- Front cover of a cart's sensor head. It holds a touch screen and leaves a depth camera its view.
- Datum: x from the middle, "up" from the head's lower edge, depth back from the head's open front.
- Head: steel box, 180 wide and 210 high, open in front; rear wall's inner face at depth 24.5.
- Fixing points: M4 threads at (±74, up 12), depth 0; 4.5 holes through the rear wall at x = −60, 0 and 60, up 190.
- Screen: 165 × 105 × 10, middle at up 86, visible area within 155 × 88. Its ears have holes at 140 × 116; their front faces lie 8.5 behind the glass.
- Camera: fixed to the rear wall, 124 × 29, middle at up 168, its front 15.5 mm ahead of the opening. Lenses within x = ±53.
- Finger presses only. 200 a year, no mould money.

With 200 a year and no money for a mould, I print it in PETG. It lies face down, so the visible face is smooth and every boss grows straight up.

The shell is 180 × 211 and 20 mm deep, with a 3 mm face and 2.5 mm walls. The camera's front then ends 1.5 mm behind the face. Its window is 114 × 22, wider than the lenses. The screen's window is 155 × 88, and the glass lies against the face round it. Four posts, 8.5 mm tall, meet the screen's ears and take small tapping screws.

Below, two hollow bosses let M4 screws through to the threads in the head. Above, three bosses 44.5 mm tall reach the rear wall, so no screw shows beside the camera. Each has a 5 mm bore for a melted-in insert, and a 3 mm rib ties its lower part to the top wall.

The model, in build123d:

```python
"""Screen bezel. z = 0 is the visible face and z points back; the head's open front, depth 0, is at z = 20."""

from build123d import *

MAST_T = 1.5
HEAD_W = 180
HEAD_L = 210
HEAD_DEPTH = 26
PANEL_T, PANEL_WALL, PANEL_FACE, BOSS_D = 20, 2.5, 3, 10
BAR_X = 74
BAR_UP = 12
TOP_SCREWS, TOP_SCREW_UP = (-60, 0, 60), 190  # "up" is measured from the head's lower edge
CAMERA_UP = 168
SCREEN, SCREEN_UP, SCREEN_EARS = (165, 105, 10), 86, (140, 116)
CLEAR = {3: 3.4, 4: 4.5, 5: 5.5, 6: 6.6, 8: 9}  # clearance holes, ISO 273
ON = (Align.CENTER, Align.CENTER, Align.MIN)
UNDER = (Align.CENTER, Align.CENTER, Align.MAX)
CUT = Mode.SUBTRACT


def grid(across, along, at=(0, 0)):
    """The four corners of a hole pattern."""
    return [(at[0] + i * across / 2, at[1] + j * along / 2) for i in (1, -1) for j in (1, -1)]


def pair(across, at=(0, 0)):
    return [(at[0] + i * across / 2, at[1]) for i in (1, -1)]


def panel(low, high, screws):
    """A shallow cover that lies on its face at z = 0, with y upright and a boss round each screw."""
    with BuildPart() as cover:
        with Locations((0, (low + high) / 2)):
            Box(HEAD_W, high - low, PANEL_T, align=ON)
        chamfer(cover.edges().group_by(Axis.Z)[0], 2)
        with Locations((0, (low + high) / 2, PANEL_FACE)):
            Box(HEAD_W - 2 * PANEL_WALL, high - low - 2 * PANEL_WALL, PANEL_T, align=ON, mode=CUT)
        with Locations(*screws):
            Cylinder(BOSS_D / 2, PANEL_T, align=ON)
            Hole(CLEAR[4] / 2)
    return cover.part


BEZEL_SCREWS = pair(2 * BAR_X, (0, BAR_UP))
EAR_T = 1.5

reach = PANEL_T + HEAD_DEPTH - MAST_T
with BuildPart() as bezel:
    add(panel(-1, HEAD_L, BEZEL_SCREWS))
    with BuildSketch():  # windows for screen and camera
        with Locations((0, SCREEN_UP)):
            RectangleRounded(155, 88, 2)
        with Locations((0, CAMERA_UP)):
            RectangleRounded(114, 22, 10)
    extrude(amount=PANEL_FACE, mode=CUT)
    with Locations(*[(x, TOP_SCREW_UP) for x in TOP_SCREWS]):
        Cylinder(BOSS_D / 2, reach, align=ON)
        with Locations((0, 0, PANEL_FACE)):
            Box(3, HEAD_L - TOP_SCREW_UP - 1, PANEL_T - PANEL_FACE, align=(Align.CENTER, Align.MIN, Align.MIN))
        with Locations((0, 0, reach)):
            Hole(5 / 2, 9)
    with Locations(*[(x, y, PANEL_FACE + SCREEN[2] - EAR_T) for x, y in grid(*SCREEN_EARS, (0, SCREEN_UP))]):
        Cylinder(7.5 / 2, SCREEN[2] - EAR_T, align=UNDER)
        Hole(2.3 / 2, 9)

result = bezel.part
```
